This bracket ties the upright wall of a wheel drive unit to a horizontal base. Two of them share the unit's load.

- Datum: the edge where the wall (y = 0) meets the base (z = 0), at the bracket's middle. The bracket lies at negative y.
- Wall: M4 threads, at least 8 mm deep, at x = ±11.5, z = 22.5 and 52.5. 4 mm dowels stand out 4 mm at x = 0 at the same heights.
- Base: 4.8 mm holes at x = ±11.5, y = −22 and −44, for M4 screws from below that reach 5.7 to 6.5 mm above it. A 4 mm dowel hole at x = 0, y = −33 locates the bracket, which brings the dowel.
- A motor moves up and down beside it, 19.5 mm from the bracket's middle.
- Load: 70 N m, tipping the wall's top toward the bracket.
- We need 1,200 a year, for dry halls.

Milled from aluminium 6061-T6 flat bar: the rib stands in the middle of the width, so a plain extrusion cannot give the shape.

The 34 mm width leaves 2.5 mm to the motor. The foot is 50 mm long. Each bracket takes half the load, 35 N m. Tipping about the foot's far end, its two near screws take 35,000 / (2 × 29.3) = 597 N each, which suits M4. The foot is 10 mm thick and tapped right through.

The upright is 64 mm high and 13 thick. Alone it would bend at about 37 MPa before its holes are counted, so an 11 mm rib runs down to the foot's end and stiffens it. The rib passes between the screw heads. Counterbores 4.5 mm deep sink the heads and let a 16 mm screw enter the wall by 7.5 mm of its 8.

The lower wall dowel has a round hole and the upper one an upright slot, so spacing errors do not bind. The foot's dowel is pressed in.

The model, in FreeCAD:

```python
"""Gusset. Origin: in the middle of the edge where wall and base meet."""

import math
import FreeCAD as App
import Part
from FreeCAD import Vector

LEAD_IN, EDGE = 0.5, 0.3  # lead-ins of the dowel slot and of the round dowel hole
CLEAR = {2.5: 2.9, 3: 3.4, 4: 4.5, 5: 5.5, 8: 9}
COUNTERBORE = {3: 6, 4: 7.4}
DOWEL_L, DOWEL_IN, DOWEL_FIT, DOWEL_ROOM = 10, 6, 0.02, 1  # pressed so far into one piece, as much loose in the other, in holes that much deeper
DOWEL_SLOT, DOWEL_SLOT_PLAY, DOWEL_SLOT_LEAD = 1, 0.04, 30  # a joint has one round hole or pilot; its other dowels lie in slots that point at it, so much longer and wider, with a lead-in at that angle
DOWEL_D = 4
GUSSET_W = 34
GUSSET_H = 64
GUSSET_L = 50
GUSSET_UPRIGHT, GUSSET_FOOT, GUSSET_RIB, GUSSET_R = 13, 10, 11, 2.5
GUSSET_HOLE_PITCH, GUSSET_HOLE_Z, GUSSET_HOLE_Y, GUSSET_SCREW_SUNK = 23, (22.5, 52.5), (22, 44), 4.5
GUSSET_OUTLINE = [(0, 0), (0, GUSSET_H), (-GUSSET_UPRIGHT, GUSSET_H), (-GUSSET_L, GUSSET_FOOT), (-GUSSET_L, 0)]
SIDES = (1, -1)
UPRIGHT_HOLES = [(s * GUSSET_HOLE_PITCH / 2, z) for s in SIDES for z in GUSSET_HOLE_Z]
FOOT_HOLES = [(s * GUSSET_HOLE_PITCH / 2, -y) for s in SIDES for y in GUSSET_HOLE_Y]
FOOT_DOWEL = (0, -sum(GUSSET_HOLE_Y) / 2)
UP, OUTWARD, INWARD = Vector(0, 0, 1), Vector(0, 1, 0), Vector(0, -1, 0)


def blind_hole(d, depth, place, way):
    """A drilled hole with its point; way: into the material."""
    point = d / 2 / math.tan(math.radians(70))
    hole = Part.makeCylinder(d / 2, depth, place, way)
    return hole.fuse(Part.makeCone(d / 2, 0, point, place + way * depth, way))


def dowel_seat(d, pressed):
    """Diameter and depth of the hole that a dowel is pressed into, or of the one that slips over it."""
    return (d - DOWEL_FIT, DOWEL_IN + DOWEL_ROOM) if pressed else (d + DOWEL_FIT, DOWEL_L - DOWEL_IN + DOWEL_ROOM)


def dowel_hole(d, pressed, place, way):
    size, depth = dowel_seat(d, pressed)
    hole = blind_hole(size, depth, place, way)
    if not pressed:
        hole = hole.fuse(Part.makeCone(size / 2 + EDGE, size / 2, EDGE, place, way))
    return hole


def dowel_slot_outline(r, z):
    """Outline of a slot along y, with ends of radius r, at height z."""
    h = DOWEL_SLOT / 2
    return Part.Wire([
        Part.Arc(Vector(r, h, z), Vector(0, h + r, z), Vector(-r, h, z)).toShape(),
        Part.LineSegment(Vector(-r, h, z), Vector(-r, -h, z)).toShape(),
        Part.Arc(Vector(-r, -h, z), Vector(0, -h - r, z), Vector(r, -h, z)).toShape(),
        Part.LineSegment(Vector(r, -h, z), Vector(r, h, z)).toShape(),
    ])


def dowel_slot(d, depth=DOWEL_L - DOWEL_IN + DOWEL_ROOM):
    """What a slot for a dowel takes from a face, with its lead-in."""
    r = (d + DOWEL_SLOT_PLAY) / 2
    wider = LEAD_IN * math.tan(math.radians(DOWEL_SLOT_LEAD))
    room = Part.Face(dowel_slot_outline(r, -depth)).extrude(Vector(0, 0, depth - LEAD_IN))
    lead = Part.makeLoft([dowel_slot_outline(r, -LEAD_IN), dowel_slot_outline(r + wider, 0)], True, True)
    return room.fuse(lead)


def gusset_corner(s):
    """The room beside the rib, between upright and foot."""
    x = GUSSET_RIB / 2 if s > 0 else -GUSSET_RIB / 2 - GUSSET_W
    room = Part.makeBox(GUSSET_W, 2 * GUSSET_H, 2 * GUSSET_H, Vector(x, -GUSSET_UPRIGHT - 2 * GUSSET_H, GUSSET_FOOT))
    middle = Vector(x + GUSSET_W / 2, -GUSSET_UPRIGHT, GUSSET_FOOT)
    return room.makeFillet(GUSSET_R, [e for e in room.Edges if e.CenterOfMass.distanceToPoint(middle) < 0.01])


points = [Vector(-GUSSET_W / 2, y, z) for y, z in GUSSET_OUTLINE]
gusset = Part.Face(Part.makePolygon(points + points[:1])).extrude(Vector(GUSSET_W, 0, 0))
for s in SIDES:
    gusset = gusset.cut(gusset_corner(s))
for x, z in UPRIGHT_HOLES:
    place = Vector(x, -GUSSET_UPRIGHT, z)
    gusset = gusset.cut(Part.makeCylinder(CLEAR[4] / 2, GUSSET_UPRIGHT, place, OUTWARD))
    gusset = gusset.cut(Part.makeCylinder(COUNTERBORE[4] / 2, GUSSET_SCREW_SUNK, place, OUTWARD))
for x, y in FOOT_HOLES:
    gusset = gusset.cut(Part.makeCylinder(4 / 2, GUSSET_FOOT, Vector(x, y, 0)))  # M4, through
gusset = gusset.cut(dowel_hole(DOWEL_D, False, Vector(0, 0, GUSSET_HOLE_Z[0]), INWARD))
slot = dowel_slot(DOWEL_D)
slot.Placement = App.Placement(Vector(0, 0, GUSSET_HOLE_Z[1]), App.Rotation(Vector(1, 0, 0), -90))
gusset = gusset.cut(slot)
gusset = gusset.cut(dowel_hole(DOWEL_D, True, Vector(*FOOT_DOWEL, 0), UP))

result = gusset.removeSplitter()
Part.show(result)
```
